- Holds a battery pack down in a window robot, also when the safety rope catches a fall. It should come off easily for a battery change.
- Pack: 53 mm across, 30 mm high, 21 mm deep, 70 g. Datum: its underside and the middle of its width.
- A foam pad, 44 mm across, 12 mm deep and 3 mm thick, is stuck on top. It should be squeezed by 1 mm.
- Two bosses for 2.9 mm screws stand 32.5 mm either side of the middle, their tops 7 mm above the datum.
- Room: 39 mm to each side and 36 mm above the datum.
- Load: 400 N of rope pull on a 1.14 kg robot is 350 m/s², so the pack pulls with 25 N. The base stops it lengthwise; here take the pull as straight up.
- 60,000 a year; some damp.

A bridge over the pack with a foot on each side needs only two screws and leaves the battery free once they are out. I bend it from 0.8 mm galvanised sheet, 10 mm wide, pierced and formed in a progressive die.

The top's underside lies 32 mm above the datum, which squeezes the foam from 3 to 2 mm and takes up differences between packs. The legs pass the pack with 0.2 mm a side, so they also keep it from sliding across.

With 25 N spread over the pad, each leg carries 12.5 N. If the top could turn freely at the legs, its middle would see 12.5 x 15.7 / 1.07 mm³ = 184 MPa. The bent corners lower that; a drop test has to show that the strap stays straight.

The feet reach 36.5 mm from the middle and have 3.2 mm holes. All bends have an inner radius equal to the sheet's thickness, so the zinc does not crack badly.

The model, in CadQuery:

```python
"""Battery strap. z = 0 lies 26 mm below the pack's underside; y = 0 is the middle of the pack's width."""

import cadquery as cq

CLEAR = 3.2
BATTERY_Z = 26
BATTERY = (21, 53, 30)
PAD, STRAP_W, STRAP_T, STRAP_FOOT, STRAP_SCREW_Y, STRAP_END = (12, 44, 3), 10, 0.8, 33, 32.5, 36.5
STRAP_Y, STRAP_Z = BATTERY[1] / 2 + 0.2, BATTERY_Z + BATTERY[2] + PAD[2] - 1

STRAP_SCREWS = [(0, s * STRAP_SCREW_Y) for s in (-1, 1)]

t = STRAP_T
half = [(STRAP_END, STRAP_FOOT), (STRAP_END, STRAP_FOOT + t), (STRAP_Y + t, STRAP_FOOT + t), (STRAP_Y + t, STRAP_Z + t)]
inner = [(STRAP_Y, STRAP_Z), (STRAP_Y, STRAP_FOOT)]
strap = (
    cq.Workplane("YZ")
    .polyline(half + [(-y, z) for y, z in half[::-1] + inner[::-1]] + inner)
    .close()
    .extrude(STRAP_W / 2, both=True)
)
for corners, radius in (([half[3], inner[1]], 2 * t), ([half[2], inner[0]], t)):
    edges = [
        strap.edges(cq.selectors.NearestToPointSelector((0, s * y, z))).val()
        for y, z in corners
        for s in (-1, 1)
    ]
    strap = strap.newObject(edges).fillet(radius)

screws = cq.Workplane("XY", origin=(0, 0, STRAP_FOOT)).pushPoints(STRAP_SCREWS).circle(CLEAR / 2).extrude(t)
result = strap.cut(screws)
```
